This plate is the floor of the electronics bay in a small quadcopter frame and the upper jaw that clamps its four arms. Datum: centre of the board stack, nose toward -y, mm.

- Arms, 6 thick, lie beneath it. M3 screws from below end in it at (±26, -18) and (±26, 28.5). Each may pull 200 N.
- M3 screws pass through to standoffs at (±13, ±27).
- Boards: M3 on 30.5 and 20 squares about the datum, screws from below. The 30.5 square needs threads.
- Transmitter: M2 on 25.5 and 20 squares about (0, 50.5).
- A tray hangs on M2 screws that end in the plate at (±11.5, 50.5), and on M2.5 screws through (±10.25, 75). Its walls stand 30.2 apart from y 57 back.
- 2.5 dowels at (0, ±8) locate it.
- 1,500 a year. The first lot is for bench fitting, from sheet in store; flying lots use the same program.

Every interface is a hole in one plane, so the part is a flat 2.5 mm plate routed from sheet. The fitting lot is phenolic laminate from store; flying lots are carbon/epoxy.

A thread cut in 2.5 mm of laminate would strip, so the screws that end here get press nuts. Eight M3 seats are 4.2 mm holes with a 5.8 mm counterbore, 0.4 deep; two M2 seats have 3 mm holes. All counterbores are on top. A screw from below then pulls the nut's flange onto the plate, and the 200 N never loads the knurl.

Other holes are clearance: 3.2 for M3, 2.7 for M2.5, 2.2 for M2. The dowel holes are 2.6, so the plate drops on easily.

Lobes reach out to x = 34 to cover the arm roots beyond the outer screws. Behind them the plate narrows to 30 mm, which fits between the tray's walls. Windows along the middle save mass and let leads down; their 1.6 mm corners suit a 3 mm cutter. Both edges of every window are broken by 0.3 mm: left square, in carbon, which conducts, they can chafe through a lead and short it. A double-angle cutter reaches the lower ones from above. Of the plate's outer edge, only the top is broken.

The model, in build123d:

```python
"""Middle plate."""

import math
from collections import namedtuple
from build123d import *

PLATE_T = 2.5
EDGE_BREAK = 0.3
M2_TAP = 2
M2_CLEAR = 2.2
M25_CLEAR = 2.7
M3_TAP = 3
M3_CLEAR = 3.2
M3_PITCH = 0.5
M2_PITCH = 0.4
STACK_LARGE, STACK_SMALL = 30.5, 20  # flight controller patterns, M3
VTX_LARGE, VTX_SMALL, VTX_Y = 25.5, 20, 50.5  # video transmitter patterns, M2
POST_X, POST_Y = 13, 27  # standoffs
FRONT_NUT, REAR_NUT = (26, -18), (26, 28.5)  # outer screw of each arm
TAIL_PITCH, TAIL_Y = 20.5, 75  # the tray's M2.5 screws
TAIL_X = TAIL_PITCH / 2
TRAY_SCREW_X = 11.5
DOWEL_Y = 8
DOWEL_D = 2.5
DOWEL_PLAY = 0.1
WAIST_X = 22.8
LOBES = [(20.5, -28.2, 2), (27.5, -27.7, 2), (31, -24.5, 2), (32.7, -16.3, 2), (31, -12, 2), (WAIST_X, -6.5, 2), (WAIST_X, 4.5, 4),
         (34.2, 24, 2), (34.3, 27.3, 2), (26.5, 35, 2), (22, 35.3, 2), (18.5, 32.8, 1.6)]
MIDDLE_EDGE = [(4, -29.5, 2), (7, -32, 2), (14.8, -32, 2)] + LOBES + [(16.3, 34.7, 1.6), (16.3, 41, 2), (15, 43, 2), (15, 78, 2),
                                                                     (12.5, 80.5, 2), (7, 80.5, 2), (4, 77.5, 2)]
MIDDLE_WINDOWS = [[(3.5, 13, 1.6), (6.3, 15.5, 1.6), (6.3, 38, 1.6), (3.5, 41, 1.6)],
                  [(5.5, 64, 1.6), (5.5, 74.5, 1.6)],
                  [(6.3, 45, 1.6), (6.3, 56.5, 1.6), (3.5, 59, 1.6)],
                  [(3.5, -25.5, 1.6), (6.3, -23, 1.6), (6.3, -15.5, 1.6), (3.5, -13, 1.6)]]
PressNut = namedtuple("PressNut", "thread pitch flange flange_t hole length sink")
ARM_NUT, TRAY_NUT = PressNut(M3_TAP, M3_PITCH, 5.6, 1, 4.2, 3, 0.4), PressNut(M2_TAP, M2_PITCH, 3.8, 0.6, 3, 2.4, 0.6)
SEAT_PLAY = 0.2


def rounded_corner(before, corner, after):
    """Where a corner's arc begins, its middle and where it ends; a sharp corner is one point."""
    at, radius = Vector(*corner[:2]), sum(corner[2:])
    if not radius:
        return [at]
    back, on = [(Vector(*p[:2]) - at).normalized() for p in (before, after)]
    half = math.radians(back.get_angle(on)) / 2
    reach = radius / math.tan(half)
    return [at + back * reach, at + (back + on).normalized() * (radius / math.sin(half) - radius), at + on * reach]


def outline(corners, plane=Plane.XY):
    """A closed outline through corners (x, y) or (x, y, radius)."""
    if sum(a[0] * b[1] - b[0] * a[1] for a, b in zip(corners, corners[1:] + corners[:1])) < 0:
        corners = corners[::-1]
    bends = [rounded_corner(corners[k - 2], corners[k - 1], corners[k]) for k in range(len(corners))]
    edges = []
    for bend, following in zip(bends, bends[1:] + bends[:1]):
        if len(bend) > 1:
            edges.append(Edge.make_three_point_arc(*bend))
        edges.append(Edge.make_line(bend[-1], following[0]))
    with BuildSketch(plane) as shape:
        add(Face(Wire(edges)))
    return shape.sketch


def flip_x(corners):
    return [(-x, *rest) for x, *rest in reversed(corners)]


def both_halves(right):
    return right + flip_x(right)


def pair(x, y):
    return [(x, y), (-x, y)]


def square(side, y=0):
    return pair(side / 2, y - side / 2) + pair(side / 2, y + side / 2)


def level(z):
    return Plane.XY.offset(z)


POSTS = pair(POST_X, -POST_Y) + pair(POST_X, POST_Y)
ARM_NUTS = pair(*FRONT_NUT) + pair(*REAR_NUT)
PRESS_NUTS = ARM_NUTS + square(STACK_LARGE)
DOWELS = [(0, -DOWEL_Y), (0, DOWEL_Y)]
TAIL_POSTS = pair(TAIL_X, TAIL_Y)
TRAY_SCREWS = pair(TRAY_SCREW_X, VTX_Y)
NUT_SEATS = [(ARM_NUT, PRESS_NUTS), (TRAY_NUT, TRAY_SCREWS)]
VTX_HOLES = square(VTX_LARGE, VTX_Y) + square(VTX_SMALL, VTX_Y)

with BuildPart() as plate:
    extrude(outline(both_halves(MIDDLE_EDGE)), PLATE_T)
    chamfer(plate.faces().sort_by(Axis.Z)[-1].edges(), EDGE_BREAK)
    for window in MIDDLE_WINDOWS:
        extrude(outline(both_halves(window)), PLATE_T, mode=Mode.SUBTRACT)
    # Leads pass through the windows, so these are broken on both faces
    chamfer([e for f in plate.faces().filter_by(Axis.Z) for w in f.inner_wires() for e in w.edges()], EDGE_BREAK)
    with Locations(level(PLATE_T)):
        for nut, places in NUT_SEATS:
            with Locations(*places):
                CounterBoreHole(nut.hole / 2, (nut.flange + SEAT_PLAY) / 2, nut.sink)
        for d, places in ((M3_CLEAR, POSTS + square(STACK_SMALL)), (M25_CLEAR, TAIL_POSTS), (M2_CLEAR, VTX_HOLES), (DOWEL_D + DOWEL_PLAY, DOWELS)):
            with Locations(*places):
                Hole(d / 2)

result = plate.part
```
